The head is the front foot of a 6.2 g soft robot. The robot slides on the head's chin when it crawls, and tips forward over its round front, by up to 130 degrees, to start a roll. The datum is the middle of the flat rear face.

A nose 10 mm wide, from 3.3 mm below to 2.3 above, is bonded there. Its lower part, up to the datum, is open over 8.1 mm of that width to take a coil, so only its top and two thin cheeks are bonded. It has two tongues, 2 by 1 mm and 0.8 long, 4 mm apart and 0.8 mm up. Two facings, each 17 mm wide, share an outer radius of 3 mm about an axis 1 mm ahead. The slick one, 0.5 mm of PTFE, etched and primed on the inside, covers the lower 80 degrees and 0.7 mm of the underside. The tacky one, 0.6 mm thick, covers the upper 100 degrees and the top. The head stands with its front pointing 67 degrees down, so the tacky one meets the floor once the head has tipped 13 degrees. A lamp 2.5 by 2 by 1.4 mm sits in the left end, 1.8 mm ahead, with two leads from the nose. The head should steady a 10 mm body sideways within a width of 25 mm. Ten are made a year.

The head has to hold two different facings and bond to a soft nose. Clear Shore 30A silicone does both: it is cast on the slick shoe, whose etched and primed inside it grips, and the tacky layer is poured on afterwards.

It is a bar 21 mm wide, about twice the body. It stands on the facings' 17 mm, still 1.7 times the body, so the robot doesn't tip sideways. The core has a radius of 2.8 mm, and the facings lie in recesses in it. They stand 0.2 mm proud, so the bare ends of the bar stay off the floor and only the chosen friction acts. The end edges are rounded by 0.4 mm.

One groove in the rear face, 1.1 mm high and 2.2 deep, runs from the lamp's pocket to just past the far tongue. The tongues enter its outer 0.8 mm and set the head's height. The leads pass in the 1.4 mm behind them. The groove is open to the left, so the head must be pushed left as it is bonded, until the groove's end meets the far tongue; that centres it within 0.05 mm. The pocket widens to 3.5 mm for the lamp's solder joints.

CAD program (FreeCAD, mm):

```python
"""Head. Its origin is the middle of the face that is bonded to the nose."""

import FreeCAD as App
import Part
from FreeCAD import Vector

COIL_Y = 2
PLAY = 0.1
HEAD_W = 21
HEAD_H = 3.3  # height of its middle
HEAD_R = 2.8
HEAD_EDGE_R = 0.4
SOLE_R = 3
SOLE_T = 0.6
SOLE_W = 17
SOLE_ARC = 100  # from the chin to the back, along which it runs on to the head's rear edge
SHOE_ARC = 180 - SOLE_ARC
SHOE_T = 0.5
SHOE_LAP = 0.7  # along the belly side of the head
NOSE = 4
TONGUE_H = 4.1  # two tongues on the nose enter the groove in which the head marker's leads lie
TONGUE_T = 1
TONGUE_W = 2
GROOVE_DEPTH = 2.2
HEAD_MARKER = 2.2
EMITTER_L = 2.5  # subminiature T-3/4 package
EMITTER_W = 2
EMITTER_T = 1.4
JOINT_L = 3.5  # room for the solder joints on both pins
JOINT_W = 1.2
LEAD_ROOM = 0.3  # beside the emitter, for the lead of its further pin

SOLE_X = SOLE_R - NOSE  # the sole's axis, from the head's bonded face


def slot(length, width, y=0):
    """A slot's face along X, with its middle at the given y."""
    r = width / 2
    x = length / 2 - r
    return Part.Face(Part.Wire([
        Part.LineSegment(Vector(-x, y - r, 0), Vector(x, y - r, 0)).toShape(),
        Part.Arc(Vector(x, y - r, 0), Vector(x + r, y, 0), Vector(x, y + r, 0)).toShape(),
        Part.LineSegment(Vector(x, y + r, 0), Vector(-x, y + r, 0)).toShape(),
        Part.Arc(Vector(-x, y + r, 0), Vector(-x - r, y, 0), Vector(-x, y - r, 0)).toShape(),
    ]))


def emitter_room():
    """The pocket of an emitter, with room for its solder joints and for one lead to pass beside it."""
    down = Vector(0, 0, -EMITTER_T)
    package = Part.makeBox(EMITTER_L, EMITTER_W, EMITTER_T, Vector(-EMITTER_L / 2, -EMITTER_W / 2, -EMITTER_T))
    joints = slot(JOINT_L, JOINT_W).extrude(down)
    lead = slot(EMITTER_L - 2 * LEAD_ROOM, 2 * LEAD_ROOM, EMITTER_W / 2).extrude(down)
    return package.multiFuse([joints, lead]).removeSplitter()


def head_facing(way, thickness, arc, lap):
    """A layer on the head's round face, which starts along its back (1) or its belly side (-1)."""
    inner, outer = way * (SOLE_R - thickness), way * SOLE_R
    strip = Part.Face(Part.makePolygon([
        Vector(SOLE_X, -SOLE_W / 2, inner),
        Vector(SOLE_X, SOLE_W / 2, inner),
        Vector(SOLE_X, SOLE_W / 2, outer),
        Vector(SOLE_X, -SOLE_W / 2, outer),
        Vector(SOLE_X, -SOLE_W / 2, inner),
    ]))
    bend = strip.revolve(Vector(SOLE_X, 0, 0), Vector(0, -way, 0), arc)
    return bend.fuse(strip.extrude(Vector(lap, 0, 0))).removeSplitter()


def make_tacky_sole():
    return head_facing(1, SOLE_T, SOLE_ARC, -SOLE_X)


def make_nose_shoe():
    return head_facing(-1, SHOE_T, SHOE_ARC, SHOE_LAP)


def head_pocket():
    turn = App.Rotation(Vector(1, 0, 0), 90) * App.Rotation(Vector(0, 0, 1), -90)
    place = App.Placement(Vector(HEAD_MARKER - NOSE, -HEAD_W / 2, 0), turn)
    return emitter_room().transformed(place.toMatrix())


def head_groove():
    """In the bonded face, from the marker's pocket to beyond the far tongue."""
    length = (HEAD_W + TONGUE_W + PLAY) / 2 + COIL_Y
    height = TONGUE_T + PLAY
    return Part.makeBox(GROOVE_DEPTH, length, height, Vector(-GROOVE_DEPTH, -HEAD_W / 2, TONGUE_H - HEAD_H - height / 2))


rebates, hollows = [make_tacky_sole(), make_nose_shoe()], [head_pocket(), head_groove()]

y = -HEAD_W / 2
outline = Part.Wire([
    Part.LineSegment(Vector(SOLE_X, y, HEAD_R), Vector(0, y, HEAD_R)).toShape(),
    Part.LineSegment(Vector(0, y, HEAD_R), Vector(0, y, -HEAD_R)).toShape(),
    Part.LineSegment(Vector(0, y, -HEAD_R), Vector(SOLE_X, y, -HEAD_R)).toShape(),
    Part.Arc(Vector(SOLE_X, y, -HEAD_R), Vector(SOLE_X - HEAD_R, y, 0), Vector(SOLE_X, y, HEAD_R)).toShape(),
])
head = Part.Face(outline).extrude(Vector(0, HEAD_W, 0))

# the edges of both ends, except those of the bonded face
end_edges = [
    e for e in head.Edges
    if abs(abs(e.CenterOfMass.y) - HEAD_W / 2) < 1e-4 and e.CenterOfMass.x < -1e-4
]
head = head.makeFillet(HEAD_EDGE_R, end_edges)

for tool in rebates + hollows:
    head = head.cut(tool)

result = head.removeSplitter()
Part.show(result)
```
